We need a tail cone that holds a thruster's propeller on its shaft and smooths the water behind the hub.

The hub's rear face is flat, 50 mm across, with a 16.2 mm bore. The shaft ends 2 mm inside that face and has an M6 thread, 16 mm deep, in its end. An M6 × 30 socket screw with a nylon locking patch and a 12 mm washer goes in from behind. The drive torque goes through a separate pin, so your part sees none of it. Ahead thrust presses the hub on to the shaft, but running astern pulls it off with up to 500 N, and your part must hold it.

A protective grid lies 54 mm behind the hub. The part turns at 1,500 rpm, always in sea water. We use 40 a year.

The cone works as a large washer with a streamlined back. Acetal doesn't corrode, and takes up little water. At 40 a year it is turned from rod.

It starts at 50 mm across, flush with the hub, and curves in to 16 mm over a length of 33 mm. That leaves 21 mm to the grid.

The screw's head and washer sink into a 13 mm bore, down to a floor 15 mm thick. After floor, washer and the 2 mm gap, 11.4 mm of the screw is left to enter the shaft. Because the shaft ends inside the hub, the cone bears on the hub and clamps it.

The floor under the washer carries the screw's clamping force as well as the astern pull. Tightened to 1 N m beyond the drag of its locking patch, the screw clamps with about 1 / (0.2 × 0.006 m) = 830 N. Running astern adds at most 500 N: 1,330 / 79 mm² = 17 MPa, well under acetal's yield of about 65 MPa. The usual 8 N m for a stainless M6 would give some 6,700 N, or 84 MPa, and crush the floor, so the drawing must state the 1 N m. The 6.6 mm hole gives the screw its clearance.

The model, in FreeCAD:

```python
"""Propeller cone."""

import math
import FreeCAD as App
import Part
from FreeCAD import Vector

PROP_CONE_L = 33
PROP_CONE_R = 75

# The face that is revolved, in the XZ plane
PROP_CONE_OUT = [Vector(8, 0, -PROP_CONE_L), Vector(25, 0, 0)]
PROP_CONE_IN = [Vector(6.5, 0, -PROP_CONE_L), Vector(6.5, 0, -15), Vector(3.3, 0, -15), Vector(3.3, 0, 0)]

start, end = PROP_CONE_OUT
chord = end - start
rise = PROP_CONE_R - math.sqrt(PROP_CONE_R ** 2 - chord.Length ** 2 / 4)
outward = chord.cross(Vector(0, -1, 0)).normalize()
middle = (start + end) * 0.5 + outward * rise

outside = Part.Arc(start, middle, end).toShape()
inside = Part.makePolygon([end, *reversed(PROP_CONE_IN), start])
half_section = Part.Face(Part.Wire([outside, *inside.Edges]))

result = half_section.revolve(Vector(0, 0, 0), Vector(0, 0, 1), 360)
Part.show(result)
```
